Chassis of a small indoor desk robot, 100 a year. Millimetres from the underside above mid-axle: x left, y rearward, z up.

- Motor clamp underneath: 2 mm screws at (±12,±11.2), 2.2x1.5 pegs at ±(7,7.6); motor leads rise at centre.
- Caster underneath: M2 screws from above at (8.55,-55.7) and (-8.55,-40.3); 20 N rearward at z=-22.
- Display, 2 off the front: M2 screws and lock nuts at x=±15.25, z=12.8; 10 N push at z=39.8.
- Cell 40x10x25 high, centred at y=-49.8, 1 mm pads above and below, clear of screw tips.
- Circuit board 45 wide, y=-39 to 13.5, underside z=13; screws at x=±19.6, y=-35 and -15.5.
- USB-C mouths at x=9.5 and -10.5, y=14.7, z=20.2.
- Lid 53x78, y=-62 to 16, at z=32.4: screws at x=±23.3, y=-58.8 and 12.8; side lips 1.6x4.2 at x=±23.35, y=-54.8 to 8.8; 50 N down.
- The charger inside runs warm.

Nearly everything bolts to this piece, so I make it one open box. At 100 a year it is a filament print, in PETG for the charger's heat. It prints on its floor, so walls, posts and bosses stand upright without support.

Walls and floor are 2 mm, with 3.2 mm under the caster's screw heads. The cell gets its own bay, 41.6 x 11.6 mm, which leaves 0.8 mm all round. Each display nut drops down a chute that stops it turning, and 1.2 mm of wall separates the chute from the cell. The clamp's screw holes are blind, with a 1 mm roof, so no tip reaches a lead.

The push on the display lands above the front wall. Two rests at the wall's top, 0.3 mm short of the board, take it; the screws then see only 10 × 7.4 / 19.6 = 3.8 N. The rests grow from 45° feet, so they print unsupported.

One peg hole is round and the other a slot, so the pegs can't bind. The USB openings are recessed to bring a plug up to its socket.

The part in FreeCAD (millimetres):

```python
"""Tub. The origin lies on the underside, above the middle of the axle."""

import math
import FreeCAD as App
import Part
from FreeCAD import Vector

TYRE_D = 44
AXLE_Z = TYRE_D / 2
MOTOR_H = 10
BODY_W = 53
BODY_L = 78
TUB_H = 32.4
BODY_R = 4
FRONT_Y = -62
WALL = 2
LID_SCREW_IN = 3.2
CORNER_POST = 6.2
BED_CHAMFER, LEAD_IN = 0.3, 0.5
LIP_H, LIP_T, LIP_PLAY, LIP_END = 4.2, 1.6, 0.35, 7.2
LEAD_SLOT, SLOT_R = (6.5, 12.5), 1.5  # in the floor
FLOOR_Z = AXLE_Z + MOTOR_H / 2
REAR_Y = FRONT_Y + BODY_L
BODY_Y = FRONT_Y + BODY_L / 2
LIP_X = BODY_W / 2 - WALL - LIP_PLAY - LIP_T / 2
LID_SCREWS = [(sx * (BODY_W / 2 - LID_SCREW_IN), BODY_Y + sy * (BODY_L / 2 - LID_SCREW_IN)) for sy in (-1, 1) for sx in (-1, 1)]
M2_CLEAR = 2.4
M2_PILOT = 1.7
PILOT_DEPTH = 8
NUT_AF = 4
NUT_PLAY = 0.15
PAN_H = 1.6
SADDLE_SCREW_AT = (12, 11.2)
PEG_D = 2.2
PEG_PLAY = 0.3
PEG_AT = (7, 7.6)
PEG_SLOT = 1.2  # the second peg's hole is this much longer, along the line between the pegs
SADDLE_BOSS, SADDLE_PILOT, BOSS_ROOF = 6, 5.6, 1  # blind, so that no screw can reach a lead
SADDLE_SCREWS = [(sx * SADDLE_SCREW_AT[0], sy * SADDLE_SCREW_AT[1]) for sx in (1, -1) for sy in (-1, 1)]
PEGS = [(s * PEG_AT[0], s * PEG_AT[1]) for s in (1, -1)]
CASTER_Y, CASTER_SKEW, CASTER_HOLES = -48, -42, 23
CASTER_BOSS_W, CASTER_BOSS_H = 10, 1.2  # thickens the floor under the screw heads
WELL_D = 4.8  # the way of each screw's head and its driver
CASTER_SCREWS = [(s * CASTER_HOLES / 2 * math.cos(math.radians(CASTER_SKEW)), CASTER_Y + s * CASTER_HOLES / 2 * math.sin(math.radians(CASTER_SKEW))) for s in (1, -1)]
OLED_Z = 37.8
OLED_HOLES = (30.5, 28.5)
OLED_HOLE_UP = 2
STANDOFF_H = 2  # two nylon spacers keep the parts on its back off the flat wall
BUSHING_D = 4
BUSHING_SUNK = 0.5
BUSHING_PLAY = 0.4
REST_W, REST_H, REST_GAP, REST_X = 3, 3, 0.3, 14  # two rests behind the board take a finger's push
CHUTE_DEPTH, CHUTE_WALL = 3.2, 1.2  # for each lock nut and its screw's tip
OLED_SCREWS = [(s * OLED_HOLES[0] / 2, OLED_Z + OLED_HOLE_UP) for s in (-1, 1)]
CELL = (40, 10, 25)
CELL_PLAY, PARTITION = 0.8, 1.6  # all round, for tolerance and a tenth of swelling
PAD_R = 1
HEAD_ROOM = 0.6
LEAD_NOTCH = (5, 9.4)  # in the partition
BAY = (CELL[0] + 2 * CELL_PLAY, CELL[1] + 2 * CELL_PLAY)
BAY_Z = FLOOR_Z + WALL + CASTER_BOSS_H + PAN_H + HEAD_ROOM
CELL_Y = FRONT_Y + WALL + CHUTE_DEPTH + CHUTE_WALL + BAY[1] / 2
ROOM_FRONT, ROOM_REAR = CELL_Y + BAY[1] / 2 + PARTITION, REAR_Y - WALL
BOARD_T = 1.6
BOARD_Z = 40
BOARD_SCREWS = [(sx * 19.6, y) for y in (-35, -15.5) for sx in (-1, 1)]
POST_D, WEB_T = 5.6, 1.6
BOARD_LEDGE = (2.4, 1.7)  # one under each port carries the board's rear edge
MODULE_T = 1
MODULE_RISE = 3
POWER_X = 9.5
CONTROLLER_X = -10.5
BOARD_TOP = BOARD_Z + BOARD_T
USB = (8.94, 6.8, 3.2)
PORT, PORT_RECESS, RECESS_DEPTH = (9.9, 4.2, 1.2), (13.4, 7.4, 2), 1.1  # width, height and radius for a USB-C plug
PORTS = [(x, BOARD_TOP + MODULE_RISE + MODULE_T + USB[2] / 2) for x in (POWER_X, CONTROLLER_X)]

ORIGIN = Vector(0, 0, 0)
X_DIR, Y_DIR, Z_DIR = Vector(1, 0, 0), Vector(0, 1, 0), Vector(0, 0, 1)


def rounded_box(width, length, radius, height):
    """A box with rounded upright edges, centred on the origin and standing on XY."""
    box = Part.makeBox(width, length, height, Vector(-width / 2, -length / 2, 0))
    upright = [e for e in box.Edges if abs(e.CenterOfMass.z - height / 2) < 0.01 and abs(e.Length - height) < 0.01
               and abs(e.Vertexes[0].Z - e.Vertexes[1].Z) > 0.01]
    return box.makeFillet(radius, upright)


def slot(centres, width, height, angle):
    """A slot with round ends, centred on the origin and standing on XY."""
    h, r = centres / 2, width / 2
    a, b, c, d = Vector(-h, -r, 0), Vector(h, -r, 0), Vector(h, r, 0), Vector(-h, r, 0)
    wire = Part.Wire([
        Part.LineSegment(a, b).toShape(),
        Part.Arc(b, Vector(h + r, 0, 0), c).toShape(),
        Part.LineSegment(c, d).toShape(),
        Part.Arc(d, Vector(-h - r, 0, 0), a).toShape(),
    ])
    return Part.Face(wire).extrude(Vector(0, 0, height)).rotated(ORIGIN, Z_DIR, angle)


def pilot_hole(point, direction, depth):
    """A screw's pilot hole with a 90 degree countersink."""
    hole = Part.makeCylinder(M2_PILOT / 2, depth, point, direction)
    return hole.fuse(Part.makeCone(M2_CLEAR / 2, 0, M2_CLEAR / 2, point, direction))


inner_front = FRONT_Y + WALL
post_top = BOARD_Z - FLOOR_Z

tub = rounded_box(BODY_W, BODY_L, BODY_R, TUB_H).translated(Vector(0, BODY_Y, 0))
tub = tub.makeChamfer(BED_CHAMFER, [e for e in tub.Edges if e.CenterOfMass.z < 0.01])

# The room, with a screw post left standing in each rear corner
room = Part.makeBox(BODY_W - 2 * WALL, ROOM_REAR - ROOM_FRONT, TUB_H, Vector(-BODY_W / 2 + WALL, ROOM_FRONT, WALL))
for x in (-BODY_W / 2, BODY_W / 2):
    post = rounded_box(2 * CORNER_POST, 2 * CORNER_POST, CORNER_POST - LID_SCREW_IN, TUB_H + 2 * WALL)
    room = room.cut(post.translated(Vector(x, REAR_Y, 0)))
tub = tub.cut(room)

# The cell's bay, which the lid closes, with a lead-in and a notch for the cell's lead
tub = tub.cut(rounded_box(BAY[0], BAY[1], PAD_R, TUB_H).translated(Vector(0, CELL_Y, BAY_Z - FLOOR_Z)))
bay_rim = [e for e in tub.Edges if e.CenterOfMass.z > TUB_H - 0.01
           and abs(e.CenterOfMass.x) < BAY[0] / 2 + 0.01
           and abs(e.CenterOfMass.y - CELL_Y) < BAY[1] / 2 + 0.01]
tub = tub.makeChamfer(BED_CHAMFER, bay_rim)
notch = slot(2 * LEAD_NOTCH[1] - LEAD_NOTCH[0], LEAD_NOTCH[0], PARTITION + PAD_R, 90).rotated(ORIGIN, X_DIR, 90)
tub = tub.cut(notch.translated(Vector(CELL[0] / 2 - LEAD_NOTCH[0] / 2, ROOM_FRONT, TUB_H)))

# Beside the bay, two grooves take the front ends of the lid's lips
groove_w, groove_l, groove_h = LIP_T + 2 * LIP_PLAY, BODY_L - 2 * (LIP_END - LIP_PLAY), LIP_H + LIP_PLAY
for x in (-LIP_X, LIP_X):
    tub = tub.cut(Part.makeBox(groove_w, groove_l, groove_h, Vector(x - groove_w / 2, BODY_Y - groove_l / 2, TUB_H - groove_h)))

# Posts for the carrier board, webbed to the side walls, and two ledges on the rear wall
added = []
for x, y in BOARD_SCREWS:
    side = math.copysign(1, x)
    wall_x = side * (BODY_W / 2 - WALL / 2)
    web_x = x + side * math.sqrt((POST_D / 2) ** 2 - (WEB_T / 2) ** 2)
    a, b = Vector(web_x, y - WEB_T / 2, WALL), Vector(wall_x, y - WEB_T / 2, WALL)
    c, d = Vector(wall_x, y + WEB_T / 2, WALL), Vector(web_x, y + WEB_T / 2, WALL)
    wire = Part.Wire([
        Part.LineSegment(a, b).toShape(),
        Part.LineSegment(b, c).toShape(),
        Part.LineSegment(c, d).toShape(),
        Part.Arc(d, Vector(x - side * POST_D / 2, y, WALL), a).toShape(),
    ])
    added.append(Part.Face(wire).extrude(Vector(0, 0, post_top - WALL)))
for x, _ in PORTS:
    added.append(Part.makeBox(BOARD_LEDGE[0], BOARD_LEDGE[1], post_top - WALL, Vector(x - BOARD_LEDGE[0] / 2, ROOM_REAR - BOARD_LEDGE[1], WALL)))

# Bosses for the saddle, and a thicker floor and two wells for the caster's screws
for x, y in SADDLE_SCREWS:
    added.append(Part.makeBox(SADDLE_BOSS, SADDLE_BOSS, SADDLE_PILOT + BOSS_ROOF - WALL, Vector(x - SADDLE_BOSS / 2, y - SADDLE_BOSS / 2, WALL)))
added.append(slot(CASTER_HOLES, CASTER_BOSS_W, CASTER_BOSS_H, CASTER_SKEW).translated(Vector(0, CASTER_Y, WALL)))
tub = tub.fuse(added).removeSplitter()
for x, y in CASTER_SCREWS:
    tub = tub.cut(Part.makeCylinder(WELL_D / 2, TUB_H, Vector(x, y, WALL + CASTER_BOSS_H)))

# Behind the display: two rests on 45 degree feet, and for each screw a hole and its spacer's recess
rest = STANDOFF_H - REST_GAP
rests = []
for x in (-REST_X - REST_W / 2, REST_X - REST_W / 2):
    outline = Part.makePolygon([
        Vector(x, FRONT_Y, TUB_H),
        Vector(x, FRONT_Y - rest, TUB_H),
        Vector(x, FRONT_Y - rest, TUB_H - REST_H),
        Vector(x, FRONT_Y, TUB_H - REST_H - rest),
        Vector(x, FRONT_Y, TUB_H),
    ])
    rests.append(Part.Face(outline).extrude(Vector(REST_W, 0, 0)))
tub = tub.fuse(rests).removeSplitter()
for x, z in OLED_SCREWS:
    point = Vector(x, FRONT_Y, z - FLOOR_Z)
    tub = tub.cut(Part.makeCylinder(M2_CLEAR / 2, WALL, point, Y_DIR))
    tub = tub.cut(Part.makeCylinder((BUSHING_D + BUSHING_PLAY) / 2, BUSHING_SUNK, point, Y_DIR))

# Each lock nut drops down a chute that keeps it from turning, and its screw's tip from the cell
nut_half = NUT_AF / 2 + NUT_PLAY
nut_r = nut_half / math.cos(math.radians(30))
for x, z in OLED_SCREWS:
    nut_z = z - FLOOR_Z
    outline = Part.makePolygon([
        Vector(x - nut_half, inner_front, nut_z + TUB_H),
        Vector(x - nut_half, inner_front, nut_z - nut_r / 2),
        Vector(x, inner_front, nut_z - nut_r),
        Vector(x + nut_half, inner_front, nut_z - nut_r / 2),
        Vector(x + nut_half, inner_front, nut_z + TUB_H),
        Vector(x - nut_half, inner_front, nut_z + TUB_H),
    ])
    tub = tub.cut(Part.Face(outline).extrude(Vector(0, CHUTE_DEPTH, 0)))

# The two USB-C ports
for outline, depth in ((PORT, WALL), (PORT_RECESS, RECESS_DEPTH)):
    for x, z in PORTS:
        port = rounded_box(*outline, depth).rotated(ORIGIN, X_DIR, 90)
        tub = tub.cut(port.translated(Vector(x, REAR_Y, z - FLOOR_Z)))

# Floor: the motor leads' slot with its edges broken, and holes for the caster and the saddle
tub = tub.cut(rounded_box(*LEAD_SLOT, SLOT_R, WALL))
slot_rims = [e for e in tub.Edges if abs(e.CenterOfMass.x) < LEAD_SLOT[0] / 2 + 0.01
             and abs(e.CenterOfMass.y) < LEAD_SLOT[1] / 2 + 0.01
             and min(abs(e.CenterOfMass.z), abs(e.CenterOfMass.z - WALL)) < 0.01]
tub = tub.makeChamfer(LEAD_IN, slot_rims)
for x, y in CASTER_SCREWS:
    tub = tub.cut(Part.makeCylinder(M2_CLEAR / 2, WALL + CASTER_BOSS_H, Vector(x, y, 0)))
for x, y in SADDLE_SCREWS:
    tub = tub.cut(pilot_hole(Vector(x, y, 0), Z_DIR, SADDLE_PILOT))

# One of the saddle's pegs has a round hole, and the other a slot
tub = tub.cut(Part.makeCylinder((PEG_D + PEG_PLAY) / 2, WALL, Vector(*PEGS[0], 0)))
peg_slot = slot(PEG_SLOT, PEG_D + PEG_PLAY, WALL, math.degrees(math.atan2(PEG_AT[1], PEG_AT[0])))
tub = tub.cut(peg_slot.translated(Vector(*PEGS[1], 0)))
peg_rims = [e for e in tub.Edges if abs(e.CenterOfMass.z) < 0.01
            and any(math.hypot(e.CenterOfMass.x - x, e.CenterOfMass.y - y) < PEG_D for x, y in PEGS)]
tub = tub.makeChamfer(BED_CHAMFER, peg_rims)

for x, y, z in [(x, y, TUB_H) for x, y in LID_SCREWS] + [(x, y, post_top) for x, y in BOARD_SCREWS]:
    tub = tub.cut(pilot_hole(Vector(x, y, z), -Z_DIR, PILOT_DEPTH))

result = tub.removeSplitter()
Part.show(result)
```
